Design the hub that fixes the left coarse knob to the focusing tube of a microscope stand. The datum is the face of an acetal thrust washer, 7.3 mm inside and 19.5 mm outside, against which the hub turns. The brake pushes it there with up to 94 N.

The steel tube is 4.96 mm outside and ends 20.2 mm from the datum. A 2.96 mm fine-focus shaft runs out through it, needs a bearing just beyond the tube's end, and must stay free.

The knob seats 23.2 mm from the datum with three M3 screws, equally spaced on a 17 mm radius. Its inside is 50 mm there and wider toward the washer.

It goes on after the tube and must come off again. It has to pass a hand's 3 N m to the tube. The whole stand may weigh 5 kg. We make 3,000 a year.

A hub that has to come off again can't be pressed on, so this one is a slit clamp with an M5 screw across it. The tube needs 3,000 / 2.48 = 1,210 N of grip at its surface. The slit ends 18.5 mm beyond the bore's axis and the screw sits 6.5 mm on the other side, so the squeeze is 25 / 18.5 = 1.35 times the screw's force. With a friction of 0.15, about 3 kN in the screw is enough. That is to be proved by test.

The bore is 4.97 mm, only 0.01 mm over the tube. The clamp therefore grips before it closes much, and the 3.03 mm shaft bearing at the outer end stays free.

It is turned from 6061-T6 bar, then slit, drilled and tapped. At 46 mm across and 23.2 mm long it weighs about 0.1 kg; brass would weigh 0.3 kg. The outer face has three M3 threads, 5.5 mm deep.

The model, in CadQuery:

```python
"""Knob hub. The washer's face, the brief's datum, is at z = hub_y = 34.4, and z runs outward to the knob's seat at 57.6."""

from math import cos, radians, sin
import cadquery as cq

PITCH = {3: 0.5, 4: 0.7, 5: 0.8, 6: 1}
CLEAR = {3: 3.4, 4: 4.5, 5: 5.5}
short_tap = 5.5
slit_w = 1
last_t = 6
tube_d = 5
tube_y = 54.6
fine_d = 3
bush_flange_y = 33.4
collar_d = 46
collar_y = 33.2
collar_t = 6.3
wave_gap = 2
brake_t = 1.5
thrust_t = 1
brake_y, hub_y = collar_y + collar_t + wave_gap, bush_flange_y + thrust_t
carrier_y = brake_y + brake_t
carrier_t = 8
output_y = carrier_y + 0.4
cup_y = output_y + last_t + 0.2
web_y = cup_y + carrier_t
knob_screw_r = 17
knob_screw_angles = (60, 180, 300)


def tapped(at, size, depth):
    """A blind tapped hole, downward: the drill goes three pitches past the thread."""
    thread = at.circle(size / 2).extrude(-depth)
    drill = at.circle((size - PITCH[size]) / 2).extrude(-depth - 3 * PITCH[size])
    return thread.union(drill)


def turned(*points):
    """A solid of revolution about z from its (diameter, z) corners."""
    return (
        cq.Workplane("XZ")
        .polyline([(d / 2, z) for d, z in points])
        .close()
        .revolve(360, (0, 0, 0), (0, 1, 0))
    )


def polar(r, angle):
    return r * cos(radians(angle)), r * sin(radians(angle))


knob_screws = [polar(knob_screw_r, a) for a in knob_screw_angles]
hub_bore = tube_d - 0.03  # a close slip fit, so that the clamp grips the tube before it pinches the fine shaft
hub_profile = [(collar_d - 1, hub_y), (collar_d, hub_y + 0.5), (collar_d, web_y)]
hub_bearing, hub_slit_end, hub_screw_at, hub_head_d, hub_tap = fine_d + 0.03, -18.5, (8, 6.5, 46), 9, 22  # the bearing closes a little with the clamp

slit = cq.Workplane("XY", origin=(0, hub_slit_end, hub_y)).box(
    slit_w, collar_d, web_y - hub_y, centered=(True, False, False)
)
clamp_screw = cq.Workplane("YZ", origin=hub_screw_at)
knob_screw_tops = cq.Workplane("XY", origin=(0, 0, web_y)).pushPoints(knob_screws)

result = (
    turned((hub_bore, hub_y), *hub_profile, (hub_bearing, web_y), (hub_bearing, tube_y), (hub_bore, tube_y))
    .cut(slit)
    .cut(clamp_screw.circle(hub_head_d / 2).extrude(collar_d))
    .cut(clamp_screw.circle(CLEAR[5] / 2).extrude(-hub_screw_at[0]))
    .cut(tapped(clamp_screw, 5, hub_tap))
    .cut(tapped(knob_screw_tops, 3, short_tap))
)
```
